- Covers the head of a two-finger robot gripper and keeps its two racks in their ways.
- The head is round, Ø68, with two flats 62 mm apart across Y. The fingers move along X. The datum is its centre.
- Each rack has a lug, 19 mm along X and 7 mm wide, that stands up through this part, 14.5 mm either side of the centre. Its middle travels from 12.5 mm on one side to 12.5 mm on the other, and must be stopped there.
- The racks themselves reach from 7.2 to 21.5 mm off the centre line.
- The fingers' undersides pass 3.3 mm above the head.
- M3 threads in the head: 25 mm from the centre, on X and on Y, both ways.
- Four M4 screws, heads Ø7, must pass at radius 33, ±30° and ±150°.
- A grip of 200 N at the fingers' ends tips each rack upward with about 11 Nm.

With 3.3 mm between head and fingers, a flat plate of 3 mm fits and leaves 0.3 mm of air. It is milled from 6061-T6 and black anodised.

The two slots do most of the work. Each is 44 mm long: 19 mm of lug and 25 mm of travel, so its ends are the fingers' stops and no other part is needed. It is 7.4 mm wide, which gives the lug 0.2 mm on each side. On both sides of the slot more than 3 mm of plate stay over the rack and hold it down when a grip tips it.

The four screws are countersunk, since the fingers sweep right over them. They sit on the two centre lines, clear of the slots. Notches of 8 mm in the rim let the M4 screws and a straight driver pass, so the gripper comes off its mount with the cap in place.

The model, in build123d:

```python
"""Gripper cap. Holds the racks down; the ends of its slots stop the fingers."""

import math
from build123d import *

CLEARANCE = {2: 2.4, 3: 3.4, 4: 4.5, 6: 6.6}
HEAD_R = 34
HEAD_FLATS = 62
HAND_SCREW_R = 33
HAND_SCREW_ANGLES = (30, 150, 210, 330)
FLUTE_D = 8  # lets a screw and a straight driver past the head
STROKE = 25
LUG_FROM = -22
LUG_TO = -3
LUG_Y = 11
LUG_BACK = 18
LUG_CORNER = 2
CAP_T = 3
CAP_SCREWS = [(25, 0), (0, 25), (-25, 0), (0, -25)]


def circle(r, count, start=0):
    return [(r * math.cos(a), r * math.sin(a)) for a in (math.radians(start + 360 * k / count) for k in range(count))]


def at_angles(r, angles):
    return [circle(r, 1, a)[0] for a in angles]


HAND_SCREWS = at_angles(HAND_SCREW_R, HAND_SCREW_ANGLES)
LUG_MIDDLE = (LUG_Y + LUG_BACK) / 2
CAP_SLOT = (LUG_TO - LUG_FROM + STROKE, LUG_BACK - LUG_Y + 0.4)


def gripper_cap_blank():
    with BuildPart() as cap:
        with BuildSketch():
            Circle(HEAD_R)
            Rectangle(2 * HEAD_R, HEAD_FLATS, mode=Mode.INTERSECT)
            for turn in (0, 180):
                with Locations(Rot(0, 0, turn) * Pos((LUG_FROM + LUG_TO + STROKE) / 2, LUG_MIDDLE)):
                    RectangleRounded(*CAP_SLOT, LUG_CORNER, mode=Mode.SUBTRACT)
            with Locations(*HAND_SCREWS):
                Circle(FLUTE_D / 2, mode=Mode.SUBTRACT)
        extrude(amount=CAP_T)
    return cap.part


blank = gripper_cap_blank()
with BuildPart() as cap:
    add(blank)
    with Locations((0, 0, CAP_T)), Locations(*CAP_SCREWS):
        CounterSinkHole(CLEARANCE[3] / 2, 1.12 * 3, counter_sink_angle=90)

result = cap.part
```
